Liquid that gets into a mixer's hinge falls through a slot in the base, and this part must lead it past the control board into a drain; 4,000 are needed a year. It hangs from two downward-facing bosses with M3 threads, 30 mm apart, and all positions here run from the midpoint between them: the slot spans 11 to 91 mm ahead and 22 mm to either side, the board's front edge lies 37 mm ahead and 63 mm below, and a cable bundle stands from 45 mm ahead. The drain is a 48 mm wide opening, centred 4 mm to one side and 38.5 to 80.5 mm ahead, in a plate whose top is 72 mm below, and the only load is dripping water, milk or cleaning fluid.

The shield only has to catch what falls from the rear of the slot, over the board; the rest drops ahead of the board, mostly straight into the drain, though the slot's front 10 mm lies ahead of it. I cut it by laser from 1 mm aluminium 5052, which bears wet and folds well, and give it two bends of 2 mm inside radius.

A 14 mm flange with two 3.4 mm holes takes the screws. From there a 32 mm panel slopes forward at 15°, so it falls 8 mm and nothing stands on it. The second bend turns the sheet straight down. This upright panel runs 40 to 41 mm ahead of the screws, in the 8 mm between board and cables, and just inside the drain's rear edge. It is 56 mm long and ends about 5 mm above the plate, so the last drops fall into the opening. With a square end, those from 5 mm at one edge would land on the plate and miss the drain, so the lower corner on that side, toward -x in the program, is cut off at a slant, 10 mm wide and 20 mm high, to lead them into the opening. The width of 50 mm covers the slot's 44.

The model, in CadQuery:

```python
"""Drip shield. What drips through the rear of the hinge's slot runs down it, ahead of the board, and out through the drain.

Coordinates are the mixer's: z points up and ahead is -y. SHIELD_AT is the middle of the flange's rear edge, on its upper skin;
the midpoint between the two bosses lies 7 mm ahead of it, at (46, 297, 88)."""

import math

import cadquery as cq

SHIELD_AT, SHIELD_W, SHIELD_T, SHIELD_BEND, SHIELD_FALL = (46, 304, 88), 50, 1, 2, 15
SHIELD_SCREWS = [(x, -7) for x in (-15, 15)]

# Lengths of the flat panels: screwed down, sloping, hanging
TOP, SLOPE, DROP = 14, 32, 56

# Width and height of the corner cut off beside the drain
CUT_W, CUT_H = 10, 20

c, s = math.cos(math.radians(SHIELD_FALL)), math.sin(math.radians(SHIELD_FALL))
inner, outer = SHIELD_BEND, SHIELD_BEND + SHIELD_T

# The folded sheet from the side: down along its upper skin, back along its lower one
result = (
    cq.Workplane("YZ", origin=SHIELD_AT)
    .line(-TOP, 0)
    .tangentArcPoint((-outer * s, -outer * (1 - c)))
    .line(-SLOPE * c, -SLOPE * s)
    .tangentArcPoint((-outer * (1 - s), -outer * c))
    .line(0, -DROP)
    .line(SHIELD_T, 0)
    .line(0, DROP)
    .tangentArcPoint((inner * (1 - s), inner * c))
    .line(SLOPE * c, SLOPE * s)
    .tangentArcPoint((inner * s, inner * (1 - c)))
    .line(TOP, 0)
    .close()
    .extrude(SHIELD_W / 2, both=True)
)

# Cut off the lower corner toward -x at a slant, which leads its drops into the drain
low = -(outer + SLOPE * s + DROP)
result = result.cut(
    cq.Workplane("XZ", origin=SHIELD_AT)
    .moveTo(-SHIELD_W / 2, low)
    .line(CUT_W, 0)
    .line(-CUT_W, CUT_H)
    .close()
    .extrude(60)
)

# Round the corners at both ends of the strip
result = result.edges("(|Z and >Y) or (|Y and <Z)").fillet(3)

# Screw holes
result = (
    result.copyWorkplane(cq.Workplane("XY", origin=SHIELD_AT))
    .pushPoints(SHIELD_SCREWS)
    .hole(3.4)
)
```
